- Places two magnets in a motor tube while their glue cures, then stays in.
- Datum: the magnets' front faces, z = 0, z rearward; angles from the lead exit.
- Magnets: 135° arcs centred on 0 and 180°, radii 14 and 17.95, 45 mm long. Inner edges bevelled 1 mm.
- Tube: 38 mm bore from z = -9 to 0, with a round groove, 4 mm across on radius 18, at 0°. From z = 1 its bore is 36 mm.
- Front shield: spigot ends at z = -6; a gap 4 mm wide at 0° is open to z = -8.6. This piece must set the angle between tube, magnets and shield.
- Two M3 screws, 80 mm long, come blind from the rear on radius 16 at 90 and 270° and must find the shield's threads.
- Winding heads turn inside it: 25.2 mm across at z = 1.3, at most 23.4 mm ahead of z = 0. Behind z = 1.3 the rotor is up to 27.2 mm across.
- Warm motor, about 100 °C.
- Make 20,000 a year.

One moulding can do three jobs here: seat the magnets, clock the housing and guide the screws. PBT-GF30 keeps its size at motor heat, and a straight pull forms everything.

The magnets stand on a flange 1.5 mm thick. Its bore is 28.4 mm, but the funnels' two bosses reach further in, to radius 12.8, and clear the winding heads by 1.1 mm. Four fingers, 1.8 mm thick and 8 mm long, stand at the magnets' edges with 0.15 mm of play. They stay 0.7 mm off the rotor and leave the two gaps open for the screws.

At each gap a funnel narrows from 4.8 to 3.4 mm over 3 mm, so a screw that arrives slightly off still enters its thread.

The key is a round pin of 3.85 mm, reaching forward to z = -8.1. It lies in the tube's groove and the shield's gap at once. The skirt, 37.8 mm across, ends at z = -5.7 and stays 0.3 mm off the shield. A flat opposite the key takes the gate, so its stub can't rub the tube.

The part in CadQuery (millimetres):

```python
"""Magnet holder. The magnets stand on its flange, z = 0, between four fingers; two funnels lead the tie screws, and its key lies in tube and front shield."""

from math import cos, radians, sin, tan
import cadquery as cq

FLANGE_L, RING_L, ADAPTER_L = 12, 29.5, 6.5
SHIELD_L = 5
LEAD_IN = 0.4
RING_X = FLANGE_L
ADAPTER_X = RING_X + RING_L
MOTOR_X = ADAPTER_X + ADAPTER_L
TUBE_X = MOTOR_X + SHIELD_L
M3_CLEAR = 3.4
BOLT_CIRCLE = 32  # the tie screws
BORE_CHAMFER = 0.3
DRAFT_OUT = 1
CAST_R = 0.5
FRONT_SPIGOT_L = 3
TIE_ANGLES = (90, 270)
POLE_ANGLES = (0, 180)
MAGNET_SEAT_D = 36
MAGNET_L = 45
MAGNET_ARC = 135
HOLDER_D, HOLDER_BORE, HOLDER_WALL, HOLDER_FLAT, HOLDER_GAP = 37.8, 28.4, 1.5, 18.4, 0.3
FINGER_T, FINGER_L, FINGER_PLAY = 1.8, 8, 0.15
FUNNEL_BOSS_D, FUNNEL_D, FUNNEL_L = 6.4, 4.8, 3
KEY_R, KEY_D, KEY_PLAY, KEY_OUT = 18, 4, 0.15, 2.4  # one round key clocks tube, magnet holder and front shield
STACK_X = 64.5
LAMINATIONS = 80
LAMINATION_T = 0.5
STACK_L = LAMINATIONS * LAMINATION_T
MAGNET_X = STACK_X + (STACK_L - MAGNET_L) / 2
SEAT_FROM = MAGNET_X - TUBE_X
HOLDER_L = SEAT_FROM - FRONT_SPIGOT_L - HOLDER_GAP
LEAD_ANGLE = 0


def turned(*corners):
    """Half section revolved about z: corners as (diameter, z)."""
    return cq.Workplane("XZ").polyline([(d / 2, z) for d, z in corners]).close().revolve(360, (0, 0, 0), (0, 1, 0))


def around(r, angles):
    return [(r * cos(radians(a)), r * sin(radians(a))) for a in angles]


def lean(length, angle):
    """What a diameter gains or loses by draft over that length."""
    return 2 * length * tan(radians(angle))


skirt, inside = lean(HOLDER_L, DRAFT_OUT), HOLDER_D - 2 * HOLDER_WALL
ties = around(BOLT_CIRCLE / 2, TIE_ANGLES)

envelope = turned((0, 0), (HOLDER_D, 0), (HOLDER_D - skirt, -HOLDER_L), (0, -HOLDER_L))
cavity = turned((0, 0), (HOLDER_BORE, 0), (HOLDER_BORE, -HOLDER_WALL), (inside - skirt, -HOLDER_WALL), (inside, -HOLDER_L),
                (0, -HOLDER_L))
# the corner between flange and skirt
holder = envelope.cut(cavity).edges(cq.selectors.RadiusNthSelector(1)).fillet(CAST_R)

bosses = cq.Workplane("XY").pushPoints(ties).circle(FUNNEL_BOSS_D / 2).extrude(-HOLDER_L, taper=DRAFT_OUT)
holder = holder.union(bosses).intersect(envelope)

funnel = turned((0, 0), (FUNNEL_D, 0), (M3_CLEAR, -FUNNEL_L), (M3_CLEAR - lean(HOLDER_L - FUNNEL_L, DRAFT_OUT), -HOLDER_L),
                (0, -HOLDER_L))
for x, y in ties:
    holder = holder.cut(funnel.translate((x, y, 0)))

flat = (
    cq.Workplane("XZ")
    .polyline([(HOLDER_FLAT, 0), (HOLDER_D, 0), (HOLDER_D, -HOLDER_L), (HOLDER_FLAT - skirt / 2, -HOLDER_L)])
    .close()
    .extrude(HOLDER_D, both=True)
    .rotate((0, 0, 0), (0, 0, 1), LEAD_ANGLE + 180)
)
holder = holder.cut(flat)

key_d, key_l = KEY_D - KEY_PLAY, HOLDER_L + KEY_OUT
tip = key_d - lean(key_l, DRAFT_OUT / 2)
key = turned((0, 0), (key_d, 0), (tip, LEAD_IN - key_l), (tip - 2 * LEAD_IN, -key_l), (0, -key_l))
for x, y in around(KEY_R, [LEAD_ANGLE]):
    holder = holder.union(key.translate((x, y, 0)))

finger = (
    cq.Workplane("XY")
    .placeSketch(cq.Sketch().rect((MAGNET_SEAT_D - HOLDER_BORE) / 2 - 0.4, FINGER_T).vertices().fillet(CAST_R))
    .extrude(FINGER_L, taper=DRAFT_OUT)
)
for side in (-1, 1):
    beside = finger.translate(((HOLDER_BORE + MAGNET_SEAT_D) / 4 - 0.1, side * (FINGER_PLAY + FINGER_T / 2), 0))
    for a in POLE_ANGLES:
        holder = holder.union(beside.rotate((0, 0, 0), (0, 0, 1), a + side * MAGNET_ARC / 2))
holder = holder.faces(">Z").edges().chamfer(BORE_CHAMFER)

result = holder
```
